A lid for the break tank of a shower toilet. It brings in mains water and lets it fall through open air, so that used water can never be sucked back.

- Tank: polypropylene, 38.8 × 26.8 mm outside at the top, with a 35.8 × 23.8 mm opening. The joint is permanent.
- The tank's overflow edge lies 35 mm below its top, with up to 6 mm of water running over it. At least 25 mm of free air must remain under the inlet.
- Supply: 0.8 l/min through a 4 × 7 mm silicone hose, arriving from the right, 5 mm in front of the tank's centre line and 2 mm above its top.
- The housing's cover is 8 mm above the tank's top.
- The stream must fall inside the tank, clear of the overflow notch in the right wall. This notch is 19 mm wide, centred on the wall and open at the top.
- Descaler is poured into the tank under the lid, through a notch 14.3 mm wide in the middle of the front wall, also open at the top. Yearly need: 30,000.

With 35 mm from tank top to overflow and 6 mm of water on it, a nozzle may hang at most 4 mm below the top. This one hangs 3 mm, which leaves 26 mm of air.

There are only 8 mm above the tank, too little for a hose coming straight down. The hose therefore pushes on to a horizontal barb, and the water turns down inside the lid. The tube along the top rises 5.3 mm. Its underside hangs 1.3 mm below the tank's top, and crosses the right wall in the overflow notch. The nozzle's 3.2 mm bore lies 6 mm right of centre, so the stream falls about 10 mm clear of the right wall.

The lid is injection moulded in polypropylene, like the tank, so that the two can be welded. A lip 1.5 mm high drops into the opening and centres the lid while it is welded. The mould parts through the inlet's axis, and one slide draws its long bore.

The part in CadQuery (millimetres):

```python
"""Tank lid. The inlet turns down through a nozzle.

x runs right and y back from the tank's centre; the tank's top is at z = 45.
TANK is the tank's size at its foot, from which it narrows upward.
"""

import cadquery as cq

DRAFT = 1
BARB_L = 14
BARB_D = 5
BARB_BORE = 3
TANK = (40, 28)
NOZZLE_Z = 42
TANK_TOP = 45

port = (TANK[0] / 2, -5, TANK_TOP + 2)
nozzle = (6, port[1])


def drafted(r, inset, z0, z1):
    """A plan drawn from z0 to z1, narrowing by the draft on the way."""
    plan = cq.Sketch().rect(TANK[0] - 2 * inset, TANK[1] - 2 * inset).vertices().fillet(r)
    return cq.Workplane("XY", origin=(0, 0, z0)).placeSketch(plan).extrude(z1 - z0, taper=DRAFT)


def barb():
    r = BARB_D / 2
    return (
        cq.Workplane("XY", origin=port)
        .polyline([
            (-2, 0),
            (-2, r + 0.1),
            (BARB_L - 5, r),
            (BARB_L - 4.5, r + 0.25),
            (BARB_L, r - 0.2),
            (BARB_L, 0),
        ])
        .close()
        .revolve(360, (0, 0, 0), (1, 0, 0))
    )


def barb_bore(depth=5):
    return (
        cq.Workplane("YZ", origin=port)
        .workplane(offset=BARB_L)
        .circle(BARB_BORE / 2)
        .extrude(-(BARB_L + depth), taper=0.5)
    )


lid = (
    drafted(3.4, 0.6, TANK_TOP + 2, TANK_TOP)
    .union(drafted(1.8, 2.25, TANK_TOP, TANK_TOP - 1.5))
    .cut(drafted(1, 3.6, TANK_TOP - 1.5, TANK_TOP))
)

inlet = cq.Workplane("YZ", origin=port).workplane(offset=-18).circle(6.6 / 2).extrude(18 - 0.6)
spout = (
    cq.Workplane("XY", origin=(*nozzle, TANK_TOP))
    .circle(6.2 / 2)
    .extrude(NOZZLE_Z - TANK_TOP, taper=DRAFT)
)
lid = lid.union(barb()).union(inlet).union(spout)

spout_bore = (
    cq.Workplane("XY", origin=(*nozzle, NOZZLE_Z))
    .circle((BARB_BORE + 0.2) / 2)
    .extrude(TANK_TOP + 2 - NOZZLE_Z)
)
lid = lid.cut(barb_bore(15.5)).cut(spout_bore)

result = lid
```
